Four pins per mower, 2,400 a year, carry the arms that lift its deck. Datum is the side plate's inner face, measuring inward. The side plate has a 10.5 mm hole for an M10 bolt from outside. A 4 mm rail with a 16.3 mm hole stands from 40 to 44. Beyond it turns the arm's hub with its two flanged plastic bushes, 16 mm bore, 69 long over the flanges; it needs about 1 mm of end play and must be kept from sliding off. The engine moves past at 124, so nothing may reach that far. If the deck jams, the actuators load the pin through the hub with up to 3,000 N, at worst 99 from the datum. The pin itself must not turn when the bolt is tightened, and the only access is from the inner end.

The pin overhangs the rail, so bending sets the steel: 3,000 N at 99 - 44 = 55 mm is 165 N m, and on a 16 mm section of about 400 mm³ that makes 413 MPa. Drawn C45 bar yields from about 410 MPa, so a full jam just brings the surface to yield: a weak spot.

I start from 22 mm hexagon bar. The last 5 mm stay hexagonal and serve as both the collar that keeps the hub on and the place for a spanner while the bolt is tightened. The rest is turned to 15.96, which runs in the 16 mm bushes and slips through the rail.

The shank is 114 long. From the rail at 44 that leaves 70 for a 69 mm hub, so 1 mm of play. With its head the pin ends at 119, 5 short of the engine. The M10 thread is 19 deep and its drilled hole stops at about 25, so the loaded section at the rail is solid. Zinc plating keeps rust from the bushes.

CAD program (build123d, mm):

```python
"""Pivot pin. From the side plate inward; a spanner on its head holds it while its bolt is tightened."""

import math
from build123d import *

PITCH = {3: 0.5, 4: 0.7, 5: 0.8, 6: 1, 8: 1.25, 10: 1.5}  # ISO coarse threads
SIDE_Y = 290  # inner face of the side plates
ARM_Y = 177.5
PIVOT_D = 16
PIVOT_L, PIVOT_HEX, PIVOT_HEAD, PIVOT_THREAD = SIDE_Y - ARM_Y + 1.5, 22, 5, 19


def outline(*corners):
    """A closed outline through corners (x, y) or (x, y, radius)."""
    with BuildSketch() as shape:
        Polygon(*[c[:2] for c in corners], align=None)
        for x, y, *radius in corners:
            if radius:
                fillet(shape.vertices().sort_by_distance((x, y, 0))[0], radius[0])
    return shape.sketch


def turned(*profile):
    """The half section (radius, z) of a round piece, on the XZ plane."""
    return Plane.XZ * outline(*profile)


def tapped_hole(d, deep):
    """A blind tapped hole up from z = 0: the thread, the drilled hole beyond it and the drill's point."""
    core, floor = (d - PITCH[d]) / 2, deep + 3 * PITCH[d]
    with BuildPart() as hole:
        revolve(turned((0, 0), (d / 2, 0), (d / 2, deep), (core, deep), (core, floor), (0, floor + core * math.tan(math.radians(20)))), Axis.Z)
    return hole.part


r, corner, top = PIVOT_D / 2 - 0.02, PIVOT_HEX / 2 + 2, PIVOT_L + PIVOT_HEAD
with BuildPart() as pin:
    with BuildSketch():
        RegularPolygon(PIVOT_HEX / 2, 6, major_radius=False)
    extrude(amount=top)
    revolve(turned((0, 0), (r - 0.5, 0), (r, 0.5), (r, PIVOT_L), (corner, PIVOT_L), (corner, top), (0, top)), Axis.Z, mode=Mode.INTERSECT)
    add(tapped_hole(10, PIVOT_THREAD), mode=Mode.SUBTRACT)

result = pin.part
```
